- One of two arms by which a small robot pushes a tray trolley; a single design should serve left and right.
- Datum: pivot axis at the robot's side face, measuring inward, mm.
- Robot: a 7.4 bore through walls at 0 to 2 and 7.2 to 10 deep. Above and below, the bore widens into windows of radius 5.2, 85° wide. From upright, the upper one reaches 50° back and 35° forward, the lower one 50° forward and 35° back. They must stop the arm after 25° of swing in all, 20° up from level and 5° down.
- Tray: a socket 49 ahead at the same height, with its mouth 12 deep. Its bore is 6.9 round with two upright flats 4.3 apart at the mouth, and 12 long, open at its inner end. This bore, the robot's and its windows all narrow inward by 0.5° a side. A 2 mm tapping screw enters from below, 6 past the mouth.
- The tray's underside is 3.8 above the socket's axis at the mouth.
- A hand on the tray puts 6.4 N upright on the pivot.
- 6,000 a year.

The tray must not turn on the arm, so the hand's load arrives as twist: 6.4 × 49 = 310 N·mm at the socket. The arm, both pins and their keys are one ABS moulding, with nothing to glue.

The bar is 7.2 high and 3.4 thick. Its section modulus is 3.4 × 7.2²/6 = 29 mm³, so it sees about 11 MPa.

The pivot pin is 7 across, 10.3 long and hollow, and reaches through both walls. Two 60° keys leave 25° of swing in the 85° windows.

The front shank, 7 across, ends in a tenon with flats 4.2 apart and 12 long, which fits the socket closely and carries the twist. Three 2.2 cross holes core the shank. A long slot would core it too, but the webs between holes keep it stiff in twist. These holes and the screw's pilot go right through, so the part works either way up and fits both sides.

CAD program (CadQuery, mm):

```python
"""Link. Its outer face lies on z = 0, with the pivot pin's axis at the origin. The robot's side face is at z = 3.7; inward is +z and ahead is -x.
LINK_Y and SOCKET_Y count from the robot's middle. Left and right are alike."""

import math
import cadquery as cq

FIT = 0.2  # the core pins run on so far past the shank
LEAD_IN = 0.4  # the pivot pin's end is chamfered by twice this; the first cross hole stands so far off the bar
DRAFT, SLIGHT_DRAFT = 1, 0.5  # degrees; the bar takes the first, the pins, tenon and cross holes the slight one
LEAN = math.tan(math.radians(SLIGHT_DRAFT))
PILOT_D = 1.6
LINK_L = 49
LINK_Y, LINK_T, LINK_H, LINK_END_D = 38.7, 3.4, 7.2, 10.6
HITCH_PIN_D, HITCH_PIN_L, HITCH_CORE_D = 7, 10.3, 3.2  # the pin runs in the robot's two walls
HITCH_KEY_R, HITCH_KEY_ANGLE = 5, 60  # a key above and one below each pin
SHANK_D = 7
SHANK_HOLES, SHANK_HOLE_D, SHANK_HOLE_PITCH = 3, 2.2, 3.8  # they core the shank, and the webs between them carry its twist
TENON_T = 4.2
TENON_L = 12
TENON_LEAD = 1
SOCKET_Y = 23


def hitch_pin():
    """A hitch pin with its two keys, from its root on z = 0."""
    half = math.radians(HITCH_KEY_ANGLE / 2)
    x, y = HITCH_KEY_R * math.sin(half), HITCH_KEY_R * math.cos(half)
    key = (
        cq.Workplane("XY")
        .moveTo(0, 0)
        .lineTo(x, y)
        .threePointArc((0, HITCH_KEY_R), (-x, y))
        .close()
        .extrude(HITCH_PIN_L, taper=SLIGHT_DRAFT)
    )
    return (
        cq.Workplane("XY")
        .circle(HITCH_PIN_D / 2)
        .extrude(HITCH_PIN_L, taper=SLIGHT_DRAFT)
        .union(key)
        .union(key.rotate((0, 0, 0), (0, 0, 1), 180))
    )


def tenon_part(low, height, angle, play=0):
    """A length of the flatted end of a link's shank, from z = low, with draft."""
    plane = cq.Workplane("XY", origin=(-LINK_L, 0, low))
    flats = plane.rect(TENON_T + 2 * play, 2 * SHANK_D).extrude(height, taper=angle)
    return plane.circle(SHANK_D / 2 - shank * LEAN + play).extrude(height, taper=angle).intersect(flats)


def shank_cores(reach):
    """The holes that core a link's shank, and the pilot in its tenon, out to y = reach"""
    first = LINK_T + LEAD_IN + SHANK_HOLE_D / 2
    length = reach + SHANK_D / 2 + FIT
    plane = cq.Workplane("XZ", origin=(-LINK_L, reach, 0))
    holes = (
        plane.pushPoints([(0, first + k * SHANK_HOLE_PITCH) for k in range(SHANK_HOLES)])
        .circle(SHANK_HOLE_D / 2 + length * LEAN)
        .extrude(length, taper=SLIGHT_DRAFT)
    )
    pilot = plane.center(0, LINK_Y - SOCKET_Y + TENON_L / 2).circle(PILOT_D / 2).extrude(length)
    return holes.union(pilot)


shank = LINK_Y - LINK_T - SOCKET_Y
outline = (
    cq.Sketch()
    .push([(-LINK_L / 2, 0)])
    .rect(LINK_L, LINK_H)
    .reset()
    .push([(0, 0), (-LINK_L, 0)])
    .circle(LINK_END_D / 2)
    .reset()
    .clean()
    .vertices(">Y or <Y")
    .fillet(1.5)
    .reset()
)

# hollow, with a lead-in
core, end = HITCH_CORE_D / 2, HITCH_PIN_D / 2 - 2 * LEAD_IN
pin = hitch_pin().intersect(
    cq.Workplane("XZ")
    .polyline([(core, 0), (end + HITCH_PIN_L, 0), (end, HITCH_PIN_L), (core + HITCH_PIN_L * LEAN, HITCH_PIN_L)])
    .close()
    .revolve(360, (0, 0, 0), (0, 1, 0))
)

# the bar is true to size at its inner face and narrows towards z = 0
bar = (
    cq.Workplane("XY", origin=(0, 0, LINK_T))
    .transformed(rotate=(180, 0, 0))
    .placeSketch(outline)
    .extrude(LINK_T, taper=DRAFT)
    .faces("<Z")
    .edges()
    .chamfer(0.3)
)

shoulder = LINK_T + shank
link = (
    bar.union(pin.translate((0, 0, LINK_T)))
    .union(cq.Workplane("XY", origin=(-LINK_L, 0, LINK_T)).circle(SHANK_D / 2).extrude(shank, taper=SLIGHT_DRAFT))
    .union(tenon_part(shoulder, TENON_L - TENON_LEAD, SLIGHT_DRAFT))
    .union(tenon_part(shoulder + TENON_L - TENON_LEAD, TENON_LEAD, 30, (TENON_LEAD - TENON_L) * LEAN))
    .cut(shank_cores(SHANK_D))
)

result = link
```
